At the tip of a pressure washer's lance the user turns one part to widen the jet, and slides it 9 mm forward for detergent. We need that hand part, 20,000 a year. It is pressed from the front on a brass ring. Datum: the front of the ring's 30 mm collar. Ahead of it the ring is 24 mm, tapering by 1 in 50 over 41.5 mm, and knurled from 19 mm on. The collar is 8 mm long behind the datum, and a key must reach a small screw in its side, 4 mm back. Two thin spring blades stand in front of the ring; their tips come to 57 mm and must not be knocked. The jet leaves between them at over 150 m/s, so the hand must not slip forward. Hands are wet and soapy.

Polypropylene stands up to detergent, and it gives enough to be pressed on a knurl. The bore follows the ring's taper but is 0.08 mm smaller, so it slips on easily and grips at the end. It runs on to 58 mm, past the blade tips, and shields them.

For the hand, the outside grows forward in steps from 34.5 to 47 mm, each an edge to push against. At 47 mm from the datum it flares to a 68 mm guard, which stops a slipping hand 11 mm short of the mouth.

Solid, this would be far too thick to mould without sinks. So the front is hollow: an inner tube with a 2.4 mm wall, an outer wall of 2 to 4 mm, and four 2.6 mm webs that tie the guard to the tube. The hollow opens forward, along the mould's pull.

The rear skirt covers the collar, and a 5.5 mm slot in it lets the key reach the screw.

The model, in FreeCAD:

```python
"""Nozzle sleeve."""

import math

import FreeCAD as App
import Part
from FreeCAD import Vector

TIGHT = 0.08
TAPER = 1 / 50
COLLAR_L = 8
RING_COLLAR = 30
RING_SEAT = 24
SLEEVE_STEPS = [(34.5, -COLLAR_L), (37, 0), (39.5, 7), (42, 14), (44.5, 21), (47, 28)]
SLEEVE_L, SLEEVE_BORE, GUARD_D, GUARD_RIM = 58, RING_SEAT - TIGHT, 68, 47


def spun(points):
    """(diameter, z) points, revolved about z."""
    # drawn on the -x side, so that the seam stays off the web along +x
    profile = [Vector(-d / 2, 0, z) for d, z in points]
    face = Part.Face(Part.makePolygon(profile + profile[:1]))
    return face.revolve(Vector(0, 0, 0), Vector(0, 0, 1), 360)


def rib(a, b, thick, start, end, draft=1):
    """A drafted rib along x from a to b, thick at its start along z."""
    inset = (end - start) * math.tan(math.radians(draft))
    half = thick / 2
    # a wedge narrows along y, so it is stood up onto z
    wedge = Part.makeWedge(
        a, start, -half, -half + inset, a + inset,
        b, end, half, half - inset, b - inset,
    )
    return wedge.rotated(Vector(0, 0, 0), Vector(1, 0, 0), 90)


def sleeve_bore():
    return spun([(0, -COLLAR_L), (RING_COLLAR + 0.6, -COLLAR_L), (RING_COLLAR + 0.3, 0), (SLEEVE_BORE, 0), (SLEEVE_BORE - TAPER * SLEEVE_L, SLEEVE_L), (0, SLEEVE_L)])


rim, bore = GUARD_RIM, SLEEVE_BORE
ends = [z for d, z in SLEEVE_STEPS[1:]] + [rim - 9]
outside = [p for (d, z), end in zip(SLEEVE_STEPS, ends) for p in ((d, z), (d + 0.5, end))]
web = rib(12, GUARD_D / 2, 2.6, 2, SLEEVE_L, 0.6).common(
    spun([(0, 2), (34.5, 2), (45, rim - 8), (GUARD_D - 2, rim - 1.5), (GUARD_D - 3, rim), (bore + 2, SLEEVE_L), (0, SLEEVE_L)])
)
sleeve = spun([(0, -COLLAR_L), *outside, (GUARD_D - 0.2, rim - 3), (GUARD_D, rim), (GUARD_D - 5, rim), (43, rim - 7), (32.5, 3), (bore + 4.8, 3), (bore + 3.6, SLEEVE_L), (0, SLEEVE_L)])
for angle in (0, 90, 180, 270):  # ribs between the guard and the mouth
    sleeve = sleeve.fuse(web.rotated(Vector(0, 0, 0), Vector(0, 0, 1), angle))
sleeve = sleeve.cut(sleeve_bore())
sleeve = sleeve.cut(rib(0, GUARD_D / 2, 5.5, -COLLAR_L, -1.5))  # reaches the stop screw

result = sleeve.removeSplitter()
Part.show(result)
```
